If a robot's elbow overruns its software limit at full speed, this part on the lower arm meets a cast ear on the elbow and takes the energy. Distances are from the face of its socket, outward.

- Socket in the iron arm: 22 H7, 32 mm deep, with a 12 mm hole behind it for a drift.
- The ear sweeps past at 24 mm and beyond. Other elbow parts leave room up to 42 mm.
- A polyurethane sleeve, bore 21.5 mm and 38 mm long, is stretched over the part.
- Energy 225 J. No more than 40 kN may reach the castings.
- After an overrun it may be scrap, but must be exchangeable on site.
- For zeroing the joint, an 8 mm gauge pin must enter it on its axis from the outer end.
- 300 a year, plus spares.

A stiff pin would pass the whole shock to the castings, so this one is meant to bend. It is turned from S235 and left soft.

The 22 mm diameter sets the bending moment. With a flow stress of about 330 MPa it is 22³/6 × 330 = 586 N m, and 22° of bend takes 586 × 0.384 = 225 J. The peak force is estimated at 35 kN at most; both figures are still to be tested.

The pin is 70 mm long: 32 mm fill the socket and 38 mm stand out, under the full length of the sleeve and 14 mm past the ear's edge. It is 0.04 mm oversize, which holds it by a press fit alone. A drift through the arm drives a bent one out, but only with the elbow off: the pin needs 70 mm in front of the socket, and the elbow's rim leaves 42 mm at every angle of the joint. For an exchange on site the elbow is therefore first hung from a hoist and unscrewed from the arm. Both ends are chamfered by 1 mm.

The outer end has a reamed 8 mm hole, 8 mm deep, for the gauge pin.

The model, in CadQuery:

```python
"""Elbow stop pin."""

import cadquery as cq

ZERO_PIN = 8
ZERO_PIN_DEPTH = 8

# the pin's diameter, its length in the socket and out of it
STOP_D, STOP_SUNK, STOP_OUT = 22, 32, 38
STOP_PIN_GRIP = 0.04
STOP_PIN_LEAD = 1  # lead-in chamfers


def ream_drill(d):
    return round(d - 0.2, 1) if d < 13 else round(d) - 0.5


def make_elbow_stop_pin():
    return (
        cq.Workplane("XY", origin=(0, 0, -STOP_SUNK))
        .circle((STOP_D + STOP_PIN_GRIP) / 2)
        .extrude(STOP_SUNK + STOP_OUT)
        .faces("<Z or >Z")
        .edges()
        .chamfer(STOP_PIN_LEAD)
        # blind reamed hole for the zero pin, drilled 1 deeper
        .faces(">Z")
        .workplane(origin=(0, 0, STOP_OUT))
        .cboreHole(ream_drill(ZERO_PIN), ZERO_PIN, ZERO_PIN_DEPTH, depth=ZERO_PIN_DEPTH + 1)
    )


result = make_elbow_stop_pin()
```
